Water spilt while a toy is being filled must not run into its body between the filling funnel and the outer shells.

Datum: z from the table, y rearward from the shells' seam, x from the centre. The funnel is 12.6 mm wide. Its front is flat at y = −8.5 with corners of 1.8 mm radius, and its back is a half circle of 6.3 mm radius about y = 4.5. The shells' opening has the same outline, 1.2 mm larger all round. The funnel has a ledge at z = 96 that reaches out to the opening's edge. The shells' ceiling slopes for draft: it is at z = 96.8 at the seam and 96.7 at the front and back of the opening. Their top is between 99 and 100.

At the back, a spill groove 8.6 mm wide crosses the gap with its floor at z = 98.1. A loose 1.5 mm hinge pin lies across the funnel at y = −3.5, z = 97.75. Its ends stop 0.3 mm inside the funnel's sides and need shutting in.

The shells close round the funnel from front and rear. Yearly quantity 100,000.

The gap is 1.2 mm all round, and both neighbours are hard mouldings with their own tolerances, so the seal must give. It is pressed in silicone as a closed band with the funnel's outline.

The band is 1.55 mm thick. In the gap it is squeezed by 0.35 mm, or 23%, shared between inside and outside. Because it is smaller than the funnel, it also grips it and stays put until the shells close.

At its foot is a flange 0.6 mm thick that reaches 0.6 mm under the shells' ceiling. The ceiling lies 0.1 to 0.2 mm above it and stops it from rising further, so the seal can't be picked out from above.

The band rises to z = 98.6. That covers the ends of the hinge pin, whose top is at 98.5, and stays below the shells' top. At the back it is cut down to 98.1 so that the spill groove runs through. The mould parts at the flange, which keeps flash off the sealing faces.

CAD program (build123d, mm):

```python
"""Filler seal. A band between the cup and the shells, whose flange lies under the hump's ceiling."""

import math
from build123d import *

DRAFT = 0.6
HEIGHT = 100
HUMP_CEILING = 96.6  # top of the flange; the ceiling over it is 0.1 to 0.2 higher, for draft
NECK_Y = 4.5
CUP_W = 12.6
CUP_FRONT = -8.5
CUP_Z = 95
CUP_FLOOR = 96
CUP_WALL = 1.3
SEAL_GAP, SEAL_SQUEEZE, SEAL_TOP = 1.2, 0.35, 98.6
FLAP_Z = 98.2
PULL_TAB_W = 8
PULL_TAB_END = 20.5


def lean(length, draft=DRAFT):
    return abs(length) * math.tan(math.radians(draft))


def rib(x0, x1, z0, z1, tip, root):
    """A drafted rib along y, of the given size at its tip."""
    g = lean(root - tip)
    (x0, x1), (z0, z1) = sorted((x0, x1)), sorted((z0, z1))
    return Solid.make_loft([Wire.make_polygon([(x0 - e, y, z0 - e), (x1 + e, y, z0 - e), (x1 + e, y, z1 + e), (x0 - e, y, z1 + e)]) for y, e in ((tip, 0), (root, g))], ruled=True)


def filler(grow, z0, z1, draft=0.0):
    """The filler cup's outline, grown and drawn up from z0 to z1: square at the hinge and round behind the neck."""
    r = CUP_W / 2 + grow
    with BuildPart() as p:
        with BuildSketch(Plane.XY.offset(z0)):
            with BuildLine():
                FilletPolyline((-r, NECK_Y), (-r, CUP_FRONT - grow), (r, CUP_FRONT - grow), (r, NECK_Y), radius=CUP_WALL + 0.5 + grow)
                ThreePointArc((r, NECK_Y), (0, NECK_Y + r), (-r, NECK_Y))
            make_face()
        extrude(amount=z1 - z0, taper=draft)
    return p.part


def spillway():
    """The groove for the stopper's tab, by which an overfilled cup runs off down the back."""
    return rib(-PULL_TAB_W / 2 - 0.3, PULL_TAB_W / 2 + 0.3, FLAP_Z - 0.1, HEIGHT + 2, NECK_Y, PULL_TAB_END)


with BuildPart() as p:
    add([filler(SEAL_GAP + SEAL_SQUEEZE / 2, CUP_FLOOR, SEAL_TOP), filler(SEAL_GAP + 0.6, CUP_FLOOR, HUMP_CEILING)])
    add([filler(-SEAL_SQUEEZE / 2, CUP_Z, HEIGHT), spillway()], mode=Mode.SUBTRACT)

result = p.part
```
